Design the long side member of a low basket that carries batteries under a tracked vehicle. It fits between two upright posts, 40 mm wide, whose facing sides are 685 mm apart. A sheet tray lies on top, 135 mm above the ground, and nothing of the member may come lower than 100 mm. Two M8 bolts pass down through tray and member at 192 and 580 mm from the front post, and are tightened fully. One member carries 1,080 N in a jolt, mostly over its middle half. Two are used in each of 120 vehicles a year, outdoors.

Ground clearance allows 35 mm of height, so I lay a 40 × 30 × 3 tube flat, in S235. Its 40 mm width matches the posts. At the front bolt the moment is 540 N × 192 mm = 104 N·m. With the holes taken out the section modulus is about 2.1 cm³, which gives 49 MPa.

A fully tightened M8 would pull the two thin walls together. I therefore drill 13.2 mm through both, so that a 13 mm spacer tube can be welded in to take the clamping force. If those are welded from below only, the slight gap at the top vents the rail while its ends are welded. Outdoors that gap also lets in rain that creeps under the tray, and with no way out it would rust the rail from the inside. I therefore drain the rail through a 5 mm hole in its lower wall, 40 mm from the rear post, where the moment is only 540 N × 40 mm = 22 N·m. It is sawn square to 685 mm and drilled in a jig, because both rails must match the tray.

The part in build123d (millimetres):

```python
"""Basket rail."""

from build123d import *

POST = (40, 40, 3)
RAIL = (40, 30, 3)
CRUSH_HOLE = 13.2
RAIL_DRAIN_D, RAIL_DRAIN_AT = 5, 40  # measured from the rear post
CROSS_Y = 250
REAR_Y = 975
RAIL_FRONT, RAIL_L = CROSS_Y + POST[1] / 2, REAR_Y - CROSS_Y - POST[1]
BATTERY = (260, 168, 175)
PACK_Y = 656
BAND_T = 3.5
CELL = (BATTERY[0] + 2 * BAND_T, BATTERY[1] + 2 * BAND_T)
ANGLE_HOLE = 19
TRAY_BOLT_YS = (PACK_Y - CELL[1] - ANGLE_HOLE, PACK_Y + CELL[1] + ANGLE_HOLE)


def tube_section(w, h, wall):
    with BuildSketch(Plane.YZ) as section:
        RectangleRounded(w, h, 2 * wall)
        RectangleRounded(w - 2 * wall, h - 2 * wall, wall, mode=Mode.SUBTRACT)
    return section.sketch


with BuildPart() as rail:
    extrude(tube_section(*RAIL), RAIL_L)
    with Locations(*[(y - RAIL_FRONT, 0, 0) for y in TRAY_BOLT_YS]):
        Hole(CRUSH_HOLE / 2)
    with Locations((RAIL_L - RAIL_DRAIN_AT, 0, 0)):
        # down from the tube's middle, so that it cuts only the lower wall
        Cylinder(RAIL_DRAIN_D / 2, RAIL[1], align=(Align.CENTER, Align.CENTER, Align.MAX), mode=Mode.SUBTRACT)

result = rail.part
```
